Between a servo gearbox and the belt pulley of a linear axis goes a short shaft that must pass on up to 48 Nm, reversing constantly, without any play, and carry 2,050 N of the belt's pull across its axis. The rest of the pull goes to a bearing at the pulley's far end, 82.5 mm from the gearbox's output face; the belt's middle is 50.5 mm from that face. Measured from the gearbox's output face, which is 40 mm across, there is a 20 mm centring bore 4 mm deep and eight M5 threads on a 31.5 mm circle; the pulley's bore begins 24.5 mm away and tapers from 20 to 16 mm over 40 mm, and an M8 screw comes through the pulley from its far end and reaches 15 mm into the shaft. All this lies in a 42 mm tunnel, dry and indoors; no press is at hand for fitting the pulley, and the need is 400 a year.

The pulley's taper and the M8 screw settle the principle: the screw draws the pulley on, and friction carries the torque without play. The cone is 0.03 mm larger than its bore, so at 1:10 the pulley moves the last 0.3 mm under the screw. At 30 Nm the joint holds about 110 Nm.

The shaft is turned from C45 steel, drilled, tapped and blackened. The plain neck is 20 mm thick, and 48 Nm gives 31 MPa of torsion there. The far bearing keeps the pulley from hanging on the neck, so the belt's 2,050 N bends it only over the 24.5 mm between gearbox face and pulley, which adds about 64 MPa.

At the gearbox end is a flange 40 mm across and 6 mm thick, with a 3 mm spigot for the centring bore and eight clearance holes. The M5 heads stand close around the neck. The radius at its root is therefore only 1.2 mm, which leaves them 0.3 mm. The M8 thread is 19 mm deep, more than the screw's reach.

The model, in CadQuery:

```python
"""Drive shaft."""

import cadquery as cq

PITCH = {3: 0.5, 4: 0.7, 5: 0.8, 6: 1, 8: 1.25, 10: 1.5, 12: 1}
CLEAR = {3: 3.4, 4: 4.5, 5: 5.5, 6: 6.6}
RUN_OUT = 3  # drilled below a blind thread
FIT = 0.03  # play of a spigot or shaft
PULLEY_W = 46
COLLAR_L = 3
BEARING_Y = PULLEY_W / 2 + COLLAR_L
CONE_D, CONE_TIP, CONE_L, CONE_GRIP = 20, 16, 40, 0.03  # Taper 1:10; an M8 screw draws the drive pulley on, without play
DRAW_THREAD = 19
SHAFT_FLANGE_T, SHAFT_SPIGOT_L, SHAFT_R = 6, 3, 1.2
WIDTH = 80
ADAPTER_T = 30
OUTPUT_D = 40
OUTPUT_OUT = 19.5
OUTPUT_BORE = 20
OUTPUT_PCD = 31.5
SHAFT_L = WIDTH / 2 + ADAPTER_T - OUTPUT_OUT - BEARING_Y + CONE_L


def tapped(body, face, size, depth, run_out=RUN_OUT):
    """A blind thread and its core hole, sunk in the middle of a face."""
    body = body.faces(face).workplane(origin=(0, 0, 0)).hole(size, depth)
    return body.faces(face).workplane(origin=(0, 0, 0)).hole(size - PITCH[size], depth + run_out)


shaft = (
    cq.Workplane("XZ")
    .polyline([
        (0, -SHAFT_L),
        ((CONE_TIP + CONE_GRIP) / 2, -SHAFT_L),
        ((CONE_D + CONE_GRIP) / 2, CONE_L - SHAFT_L),
        ((CONE_D + CONE_GRIP) / 2, -SHAFT_FLANGE_T),
        (OUTPUT_D / 2, -SHAFT_FLANGE_T),
        (OUTPUT_D / 2, 0),
        ((OUTPUT_BORE - FIT) / 2, 0),
        ((OUTPUT_BORE - FIT) / 2, SHAFT_SPIGOT_L),
        (0, SHAFT_SPIGOT_L),
    ])
    .close()
    .revolve(360, (0, 0), (0, 1))
)
# root of the flange
shaft = shaft.edges(cq.selectors.RadiusNthSelector(2)).edges(">Z").fillet(SHAFT_R)
shaft = shaft.faces("<Z or >Z").edges().chamfer(0.5)
shaft = (
    shaft.faces(">Z").workplane(origin=(0, 0, 0))
    .polarArray(OUTPUT_PCD / 2, 0, 360, 8)
    .hole(CLEAR[5])
)
shaft = tapped(shaft, "<Z", 8, DRAW_THREAD)

result = shaft
```
